Under an actuator's steel carriage, two loops of 4 mm balls must run back from the end of each loaded row to its start. This part is the upper half of that return; a lower half closes it. Measure from the carriage's front face, its centre line and the balls' plane.

- The carriage's underside is 3.5 mm above the balls' plane.
- Loaded rows at ±23 mm, from 12 to 64 mm, run on steel ribs that fill ±16.5 to ±22.5 mm.
- Four M3 threads in the carriage at ±13 mm, 18 and 58 mm back; 3.1 mm locating holes at ±13 mm, 38 mm back.
- Grease comes down a 5 mm hole on the centre line, 26 mm back.
- A 0.6 mm wire round the outside of each loaded row must be held at both ends.
- Room: ±23.5 mm wide, 80 mm long.
- The balls must run quietly with the carriage at up to 900 mm/s. 2,000 a year.

Curved half-round channels and pegs in one thin plate call for moulding, and balls slide well on acetal. Parting at the balls' plane lets the channels come straight out of the mould.

Each loop turns on an 8 mm radius, which puts the return row 7 mm from the centre line. The M3 screws then fit between that row and the rib. The loop is 2 x 52 + 2π x 8 = 154 mm long, enough for 38 balls with 2 mm to spare.

Channels are 4.4 mm across, so balls pass freely under a 1.3 mm roof. The plate is 76 mm long to hold the turns at both ends, and is notched round the ribs.

Pegs of 3 mm stand out on both faces and line up carriage, lid and lower half. A square tip would have only 0.05 mm a side to find a plain 3.1 mm hole; a 0.3 mm bevel on all four tips makes that 0.35 mm. Grooves of 0.7 mm bed the wire's ends, and a 3 mm hole passes the grease.

The model, in build123d:

```python
"""Return lid. y = 0 is the carriage's front face, and z points up to the carriage; the balls' plane lies at z = 13.5."""

from build123d import *

CLEAR = {2.5: 2.9, 3: 3.4, 4: 4.5, 5: 5.5, 6: 6.6}
BREAK = 0.3
BALL_D, BALL_X, BALL_Z, BALL_GAP = 4, 23, 13.5, 0.5
RAIL_X = BALL_X + BALL_GAP
DRAFT = 1
SLIDER_L = 64
RIB_X = 16.5
RIB_L = 52
TURN_R = 8
NIPPLE_Y = 26
LID_T = 3.5
CASE_PLAY = 0.3
RETURN_D = 4.4
WIRE_D, WIRE_GAP, WIRE_TAIL, WIRE_BED = 0.6, 0.05, 6, 0.7
WIRE_R = TURN_R + BALL_D / 2 + WIRE_GAP + WIRE_D / 2
CASE_SCREW_X, CASE_SCREW_Y, PEG_D, PEG_L, DUCT_D = 13, (18, 58), 3, 2.5, 3
UP = (Align.CENTER, Align.CENTER, Align.MIN)


def both(*spots):
    """Each spot on the right and on the left."""
    return [(way * x, v) for x, v in spots for way in (1, -1)]


CASE_SCREWS = both(*[(CASE_SCREW_X, y) for y in CASE_SCREW_Y])
RIB_Y = SLIDER_L - RIB_L
RETURN_L = RIB_L + 2 * RIB_Y
PEGS = both((CASE_SCREW_X, RETURN_L / 2))


def end_edges(part, axis=Axis.Z):
    """The edges of all the lowest and all the highest faces: here both pegs' tips at each end."""
    faces = part.faces().filter_by(axis).group_by(axis)
    return faces[0].edges() + faces[-1].edges()


def ball_way():
    """The room in which both circuits run: a loaded straight, two turns and a return each."""
    with BuildPart() as way:
        for x, _ in both((BALL_X - TURN_R, 0)):
            loop = ball_line(x)
            with BuildSketch(Plane(loop @ 0, x_dir=(0, 0, 1), z_dir=loop % 0)):
                Circle(RETURN_D / 2)
            sweep(path=loop)
    return way.part


def ball_line(x):
    """The line of the balls' centres in the circuit whose middle lies at x."""
    y0, y1 = RIB_Y, RIB_Y + RIB_L
    with BuildLine() as line:
        Line((x + TURN_R, y0, BALL_Z), (x + TURN_R, y1, BALL_Z))
        ThreePointArc((x + TURN_R, y1, BALL_Z), (x, y1 + TURN_R, BALL_Z), (x - TURN_R, y1, BALL_Z))
        Line((x - TURN_R, y1, BALL_Z), (x - TURN_R, y0, BALL_Z))
        ThreePointArc((x - TURN_R, y0, BALL_Z), (x, y0 - TURN_R, BALL_Z), (x + TURN_R, y0, BALL_Z))
    return line.wire()


WIRE_PLACES = [Location((x, RETURN_L / 2, BALL_Z), 0 if x > 0 else 180) for x, _ in both((BALL_X - TURN_R, 0))]


def round_the_balls(d, tail):
    """A round section along the outside of a loaded row and half of each turn, with a straight tail at each end; about the middle of its circuit."""
    end = RIB_L / 2 + WIRE_R
    with BuildPart() as part:
        with BuildLine():
            FilletPolyline((-tail, -end), (WIRE_R, -end), (WIRE_R, end), (-tail, end), radius=WIRE_R)
        with BuildSketch(Plane.YZ.offset(-tail)), Locations((-end, 0)):
            Circle(d / 2)
        sweep()
    return part.part


def wire_beds():
    return [place * round_the_balls(WIRE_BED, WIRE_TAIL + WIRE_GAP) for place in WIRE_PLACES]


def return_half(thickness):
    """What the lid and the lower half share: a plate on one side of the balls' plane, notched for the carriage's ribs, with half of each circuit and of each wire's bed."""
    with BuildPart() as half:
        with BuildSketch(Plane.XY.offset(BALL_Z)):
            Rectangle(2 * (RAIL_X - CASE_PLAY), RETURN_L, align=(Align.CENTER, Align.MIN))
            with Locations(*both((RAIL_X, RETURN_L / 2))):
                Rectangle(2 * (RAIL_X - RIB_X + 0.1), RIB_L + 0.2, mode=Mode.SUBTRACT)
        extrude(amount=thickness, taper=DRAFT)
        add(ball_way(), mode=Mode.SUBTRACT)
        add(wire_beds(), mode=Mode.SUBTRACT)
        with Locations(*CASE_SCREWS):
            Hole(CLEAR[3] / 2)
    return half.part


with BuildPart() as lid:
    add(return_half(LID_T))
    with Locations(*[(x, y, BALL_Z - PEG_L) for x, y in PEGS]):
        Cylinder(PEG_D / 2, LID_T + 2 * PEG_L, align=UP)
    chamfer(end_edges(lid), BREAK)
    with Locations((0, NIPPLE_Y)):
        Hole(DUCT_D / 2)

result = lid.part
```
